Six pivots of a robot head, in its neck and jaw, run in small ball bearings. At each, a part is wanted that fixes the bearing's inner ring to a block inside the joint. Twelve are needed a year.

- The block's face is the datum. It has an M3 thread, square to the face.
- The bearing is 5 mm in bore and 4 mm wide, and its outer side lies 6.5 mm from the datum. Its inner ring is 6.4 mm across on the outside; the outer ring begins at 6.5 mm.
- The housing with its bearing is put in place first. The part must then go in from outside and come out the same way for repair.
- An M3 socket screw with a 5.5 mm head may be used.
- The part must keep the housing from sliding outward, without squeezing the bearing.
- Radial load: up to 85 N when the neck's motors stall.

Since the housing is already there, the pivot has to enter through the bearing. That makes it a bush with a flange, held by an M3 screw down its middle. I turn it complete from brass bar and part it off, because brass cuts cleanly at this size.

The bush is 4.98 mm in diameter, so it slides into the 5 mm bore by hand, and its tip is chamfered to find the way. It is 6.6 mm long under the flange. The screw clamps it against the block, and the flange stops 0.1 mm short of the bearing, so the ring is kept in but not squeezed.

The flange is 6.2 mm across. It overlaps the inner ring and stays clear of the outer one, which turns against it.

The 3.1 mm bore leaves 0.94 mm of wall. At the block, the chamfer narrows the tip to 4.38 mm, with a section modulus of 6.2 mm³. With 85 N at the bearing's middle, 4.5 mm from the block, the bush alone would see 85 × 4.5 / 6.2 = 62 MPa there. Brass takes several times that.

CAD program (CadQuery, mm):

```python
"""Bearing spacer. A flanged bush. It is pushed through its bearing from outside once the joint is together, and screwed fast.
z = 0 is the flange's face toward the bearing; the tip, at z = 6.6, stands on the block's face."""

import cadquery as cq

SMALL_BEARING = (5, 10, 4)
LUG_THICK = 5.5
LUG_GAP = 1
SPACER_FIT, SPACER_PLAY, SPACER_BORE, SPACER_FLANGE, SPACER_LEAD = 0.02, 0.1, 3.1, (6.2, 1), 0.3
SPACER_D, SPACER_L = SMALL_BEARING[0] - SPACER_FIT, LUG_GAP + LUG_THICK + SPACER_PLAY

flange, thick = SPACER_FLANGE
spacer = (
    cq.Workplane("XY")
    .circle(flange / 2)
    .extrude(-thick)
    .faces(">Z")
    .workplane()
    .circle(SPACER_D / 2)
    .extrude(SPACER_L)
    .faces(">Z")
    .edges()
    .chamfer(SPACER_LEAD)
    .faces(">Z")
    .workplane()
    .hole(SPACER_BORE)
)

result = spacer
```
